Users hold this piece like a pen to touch points with a 3D measuring arm. Distances run from the floor of the socket that holds it.

1. The socket is 10.1 mm wide and 16 mm deep, and the piece is glued into it.
2. Probes have an M4 thread 6 mm long and a flat shoulder 7 mm across. They are 20 mm long beyond the shoulder, and their point must lie at 119 mm.
3. At rest, the front end drops into a 90° funnel, 13.4 mm wide at the mouth and 7.2 mm at the bottom, and must centre itself there.
4. A touch of 2 N sideways at the point may bend it by no more than 0.03 mm; a careless push reaches 8 N.
5. The hand carries its weight, so keep it under 30 g.

Sweaty hands, indoors. 200 a year.

Stiffness and weight pull against each other here. Aluminium 6061-T6 settles it: a solid bar 10 mm across and 99 mm long weighs about 21 g, where steel would weigh about 60 g.

From socket mouth to point is 103 mm. A 2 N touch bends it by 2 × 103³ / (3 × 69,000 × 491) = 0.02 mm. At 8 N the stress at the mouth is 8 × 103 / 98 = 8 MPa, so strength does not matter.

The bar is turned. At 10 mm across it leaves 0.05 mm all round for the glue in the socket. Its front end has a 1.5 mm chamfer at 45°, which matches the 90° funnel and centres the stylus at rest. The chamfer leaves a flat 7 mm face, the same width as the probe's shoulder. The M4 thread is 8 mm deep, so the probe seats on its shoulder and not on the end of its thread. Anodising protects the surface from sweat; the thread is masked.

The part in build123d (millimetres):

```python
"""Stylus."""

from collections import namedtuple
from math import radians, tan
from build123d import *

STYLUS_LENGTH = 134
LEAD_IN = 0.5
Metric = namedtuple("Metric", "pitch clear head sink")
M = {1.6: Metric(0.35, 1.8, 3, 3.4), 2: Metric(0.4, 2.4, 3.8, 4.2), 3: Metric(0.5, 3.4, 5.5, 6), 4: Metric(0.7, 4.5, 7, 8), 5: Metric(0.8, 5.5, 8.5, 9.5)}
STYLUS_D, STYLUS_FROM, TIP_LENGTH, TIP_D, PROBE_DEPTH = 10, 15, 20, 7, 8
UP = (0, 0, 1)


def outline(points, mode=Mode.ADD):
    area = sum(a[0] * b[1] - a[1] * b[0] for a, b in zip(points, points[1:] + points[:1]))
    Polygon(*(points if area > 0 else points[::-1]), align=None, mode=mode)


def half_section(points):
    """A lathe section from (diameter, z) corners; a third number chamfers the corner, a fourth rounds it."""
    with BuildSketch(Plane.XZ) as section:
        outline([(p[0] / 2, p[1]) for p in points])
        for d, z, *edge in points:
            if edge:
                corner = section.vertices().sort_by_distance((d / 2, z, 0))[0]
                if len(edge) > 1:
                    fillet(corner, edge[1])
                else:
                    chamfer(corner, edge[0])
    return section.sketch


def cut_holes(profile, mouths, out=UP):
    """Cuts a hole of (diameter, depth) corners at each mouth; out points away from the metal."""
    corners = [(0, 0, -profile[0][1]), *[(d / 2, 0, -z) for d, z in profile]] + [(0, 0, -profile[-1][1])] * (profile[-1][0] > 0)
    tool = Solid.revolve(Face(Wire.make_polygon(corners)), 360, Axis.Z)
    add([tool.moved(Location(Plane(mouth, z_dir=out))) for mouth in mouths], mode=Mode.SUBTRACT)


def plain(d, depth, above=0):
    return [(d, -above), (d, depth)]


def drilled(d, depth, above=0, point=140):
    return plain(d, depth, above) + [(0, depth + d / 2 / tan(radians(point / 2)))]


def tap_drill(d, pitch):
    return round(round((d - pitch) / 0.05) * 0.05, 2)


def tapped(d, depth):
    core = tap_drill(d, M[d].pitch)
    return plain(d, depth) + [(core, depth)] + drilled(core, depth + 2 * M[d].pitch)[1:]


length = STYLUS_LENGTH - TIP_LENGTH - STYLUS_FROM
with BuildPart() as stylus:
    revolve(half_section([(0, 0), (STYLUS_D, 0, LEAD_IN), (STYLUS_D, length, (STYLUS_D - TIP_D) / 2), (0, length)]), Axis.Z)
    cut_holes(tapped(4, PROBE_DEPTH), [(0, 0, length)])  # M4 probe thread with a flat shoulder

result = stylus.part
```
